Design the housing that carries a track sprocket's shaft outside a robot's hull, so that the gearbox's own bearings are spared the track's pull. Take the wall's outer face as zero, outward positive. The wall is 3 mm thick with a 70.4 mm hole; behind it the gearbox has a recess 70.04 mm across and 3.5 mm deep, and four M8 threads on a 92 mm circle. The 25 mm shaft has seats for two ball bearings, 52 mm outside and 15 mm wide, at -2 to 13 and 33 to 48, and for a 35 x 52 x 7 seal at 49.5 to 56.5. The turning hub starts at 62. The track pulls sideways on the shaft with up to 2.0 kN at 88. Mud and water reach the outside. Sixty a year are needed.

The pull tips the housing with 2.0 kN × 88 mm = 176 N m. Driving forward, the track pulls nearly along a diagonal of the four M8 screws, 92 mm long. That adds about 176 N m / 92 mm = 1.9 kN to one of them, well within its preload, so a 10 mm flange of 110 mm diameter is enough.

I turn it from 6061 bar at this volume; a casting would need a pattern and the same bores afterwards. A 70 mm pilot reaches 6 mm back through the wall and 3 mm into the gearbox, which lines up shaft and gearbox.

Both bearings and the seal share one bore size, 51.98 mm, a light press. Between the bearings a 20 mm long shoulder of 46 mm bore locates them, so the bore is cut from both ends. The barrel is 68 mm outside, an 8 mm wall, with a 2 mm fillet at the flange. It ends at 57, just past the seal and 5 mm short of the hub. Powder coat protects the outside.

The model, in FreeCAD:

```python
"""Bearing housing. Its flange is bedded in sealant"""

from math import cos, radians, sin, sqrt

import FreeCAD as App
import Part
from FreeCAD import Vector

GRIP = 0.02  # a bearing's or a bush's seat is so much under its size
HULL_T = 3
MAIN_OD = 52
MAIN_W = 15
MAIN_Z = (-2, 33)
HOUSING_D, HOUSING_L, HOUSING_FLANGE, HOUSING_T, HOUSING_PILOT, HOUSING_PCD = 68, 57, 110, 10, 70, 92


def polar(r, angle, centre=(0, 0)):
    return centre[0] + r * cos(radians(angle)), centre[1] + r * sin(radians(angle))


def profile(*corners):
    """The half section (radius, z) of a round piece, with square corners.
    A third number chamfers that corner, or rounds it if negative."""
    points = [Vector(c[0], 0, c[1]) for c in corners]
    edges, ends = [], []
    for i, c in enumerate(corners):
        p = points[i]
        if len(c) == 2:
            ends.append((p, p))
            continue
        size = abs(c[2])
        u = (points[i - 1] - p).normalize()
        v = (points[(i + 1) % len(points)] - p).normalize()
        a, b = p + u * size, p + v * size
        ends.append((a, b))
        if c[2] > 0:
            edges.append(Part.LineSegment(a, b).toShape())
        else:
            middle = p + (u + v) * (size * (1 - sqrt(0.5)))
            edges.append(Part.Arc(a, middle, b).toShape())
    for i in range(len(ends)):
        edges.append(Part.LineSegment(ends[i - 1][1], ends[i][0]).toShape())
    return Part.Face(Part.Wire(Part.sortEdges(edges)[0]))


HOUSING_HOLES = [polar(HOUSING_PCD / 2, 45 + 90 * k) for k in range(4)]

seat, pilot = (MAIN_OD - GRIP) / 2, -2 * HULL_T
section = profile((seat, pilot, 0.5), (HOUSING_PILOT / 2, pilot, 0.5), (HOUSING_PILOT / 2, 0), (HOUSING_FLANGE / 2, 0, 0.5), (HOUSING_FLANGE / 2, HOUSING_T, 0.5),
                  (HOUSING_D / 2, HOUSING_T, -2), (HOUSING_D / 2, HOUSING_L, 1), (seat, HOUSING_L, 0.5), (seat, MAIN_Z[1]), (seat - 3, MAIN_Z[1]),
                  (seat - 3, MAIN_Z[0] + MAIN_W), (seat, MAIN_Z[0] + MAIN_W))
housing = section.revolve(Vector(0, 0, 0), Vector(0, 0, 1), 360)
for x, y in HOUSING_HOLES:
    housing = housing.cut(Part.makeCylinder(4.5, HOUSING_T, Vector(x, y, 0)))

result = housing
Part.show(result)
```
